We need the housing that leads a crank-driven fan's air to a small engine's cylinder. Datum: crank axis at the cylinder's axis; x towards the generator, z up, the cylinder pointing down.
- Fan: 64 mm across, from x = -50 to -36, drawing from the -x side.
- Four engine bosses, 8 mm wide, end at x = -53 on a 75 mm circle at 45°. Their M4 screws run in 6 mm sleeves and also hold a fan guard outside.
- A hot metal duct takes over at x = -36, from z = -24 down to -86, sides at y = ±43. Stay 2 mm off it.
- The engine's foot rises from the crankcase within x ±21, y ±25.
- The crankcase is 68 mm across and ends at x = 27. Behind the fan it carries an 84 mm plate, x from -32 to -29.
- The generator's rotor, 104 mm across, turns from x = 39. The engine runs at up to 11,000 rpm.
- On the +y side a heat shield stands at y = 48, x from -33 to 37.
- The air here has not yet met the hot fins.
- 60 a year.

The air is still cool here, so plastic will do. The form is a round top running into a tapered bottom, with seats and cut-outs, and 60 a year wouldn't repay a mould. I print it in PA12 powder with 2 mm walls.

The front has a 48 mm inlet and four 6.3 mm holes for the sleeves. Flat 9 mm seats are cut behind them, because the rounded inner edge would otherwise keep the upper two bosses from seating. The top is an arc of 45 mm radius. Below, the section follows the duct, and the front wall rakes in to turn the air towards the fins. It carries a shallow raised panel.

Beside the duct the housing stops at x = -38, 2 mm short. An opening in the top leaves 3 mm at the front of the engine's foot and on its -y side. Behind the fan, the side towards the heat shield is open beyond y = 38, which keeps nylon more than 5 mm away from it.

On the foot's +y side the top opening runs on into this open side. If it stopped 3 mm from the foot there too, it would leave a strip from y = 28 to 38, 2 mm thick and reaching 55 mm from x = -24 to its free end. Such a strip resonates near 140 Hz, or 8,400 rpm, which the engine runs through, and it can crack off beside the generator's rotor.

The part in FreeCAD (millimetres):

```python
"""Shroud. Nylon only round the fan and the crankcase, in air that hasn't yet passed the fins."""

import math
import FreeCAD as App
import Part
from FreeCAD import Vector

SLEEVE_HOLE = 6.3
DUCT_LEFT = -36
DUCT_TOP = -24
SHROUD_R, SHROUD_LEFT, SHROUD_RIGHT, SHROUD_LOW, SHROUD_WALL = 45, -55, 31, -86, 2
SHROUD_KNEE, SHROUD_SOLE, SHROUD_RAKE = -62, 36, 7
SHROUD_PCD, SHROUD_EYE_D, SHROUD_OPEN_Y, SHROUD_GAP = 75, 48, 38, 2  # beyond SHROUD_OPEN_Y it is open towards the heat shield; a gap parts it from the duct
SHROUD_LIP_Z, SHROUD_SEAT_D = 23, 9  # the blunt lip of its open +y side, and flat seats for the engine's bosses
SHROUD_PANEL = (46, 24, 6, 1)
X = Vector(1, 0, 0)
Y = Vector(0, 1, 0)


def polar(r, angle):
    return (r * math.cos(math.radians(angle)), r * math.sin(math.radians(angle)))


def ring_of(diameter, count=4, start=45):
    return [polar(diameter / 2, start + 360 * k / count) for k in range(count)]


def slab(x0, x1, y0, y1, z0, z1):
    return Part.makeBox(x1 - x0, y1 - y0, z1 - z0, Vector(x0, y0, z0))


def shroud_form(inset):
    r, left, low = SHROUD_R - inset, SHROUD_LEFT + inset, SHROUD_LOW + inset
    arc = Part.Arc(Vector(left, r, 0), Vector(left, 0, r), Vector(left, -r, 0)).toShape()
    points = [(-r, 0), (-r, SHROUD_KNEE), (inset - SHROUD_SOLE, low), (SHROUD_SOLE - inset, low), (r, SHROUD_KNEE), (r, 0)]
    points = [Vector(left, y, z) for y, z in points]
    lines = [Part.LineSegment(a, b).toShape() for a, b in zip(points, points[1:])]
    form = Part.Face(Part.Wire([arc] + lines)).extrude(X * (SHROUD_RIGHT - left))
    middle = (left + SHROUD_RIGHT) / 2
    corners = [e for e in form.Edges if abs(e.CenterOfMass.x - middle) < 0.01 and e.CenterOfMass.z < -1]
    form = form.makeFillet(8 - inset, corners)
    form = form.makeFillet(5 - inset, [e for e in form.Edges if e.CenterOfMass.x < left + 0.001])
    # the lower left side rakes in, and turns the air onto the fins
    y = -SHROUD_R - 1
    a, b, c = Vector(left - 1, y, -SHROUD_R + 1), Vector(left - 1, y, low - 1), Vector(left + SHROUD_RAKE + 1, y, low - 1)
    rake = Part.Face(Part.makePolygon([a, b, c, a])).extrude(Y * (2 * (SHROUD_R + 1)))
    return form.cut(rake)


outside, inside, edge = shroud_form(0), shroud_form(SHROUD_WALL), DUCT_LEFT - SHROUD_GAP
high, low = Vector(SHROUD_LEFT - 1, 0, 1 - SHROUD_R), Vector(SHROUD_LEFT + SHROUD_RAKE + 1, 0, SHROUD_LOW - 1)

# raised panel on the raked side
width, height, radius, rise = SHROUD_PANEL
panel = Part.makeBox(width, height, 2 * rise, Vector(-width / 2, -height / 2, -rise))
panel = panel.makeFillet(radius, [e for e in panel.Edges if abs(e.CenterOfMass.z) < 0.001])
turn = App.Rotation(Y, low - high, Y.cross(low - high), "ZXY")
panel = panel.transformed(App.Placement((high + low) * 0.5, turn).toMatrix())

shroud = outside.fuse(panel).removeSplitter()
cuts = [
    inside,
    slab(edge, SHROUD_RIGHT, -SHROUD_R, SHROUD_R, SHROUD_LOW, DUCT_TOP + SHROUD_GAP),
    slab(edge, SHROUD_RIGHT, SHROUD_OPEN_Y, SHROUD_R, SHROUD_LOW, SHROUD_R),
    slab(edge, SHROUD_RIGHT, 0, SHROUD_R, 0, SHROUD_LIP_Z),
    slab(-24, SHROUD_RIGHT, -28, SHROUD_R, 0, SHROUD_R),  # for the engine's foot, and on into the open side: a strip left between them would resonate
    Part.makeCylinder(SHROUD_EYE_D / 2, SHROUD_WALL, Vector(SHROUD_LEFT, 0, 0), X),
]
for y, z in ring_of(SHROUD_PCD):
    cuts.append(Part.makeCylinder(SLEEVE_HOLE / 2, SHROUD_WALL, Vector(SHROUD_LEFT, y, z), X))
for y, z in ring_of(SHROUD_PCD):
    cuts.append(Part.makeCylinder(SHROUD_SEAT_D / 2, SHROUD_WALL, Vector(SHROUD_LEFT + 2 * SHROUD_WALL, y, z), -X))
for tool in cuts:
    shroud = shroud.cut(tool)

result = shroud.removeSplitter()
Part.show(result)
```
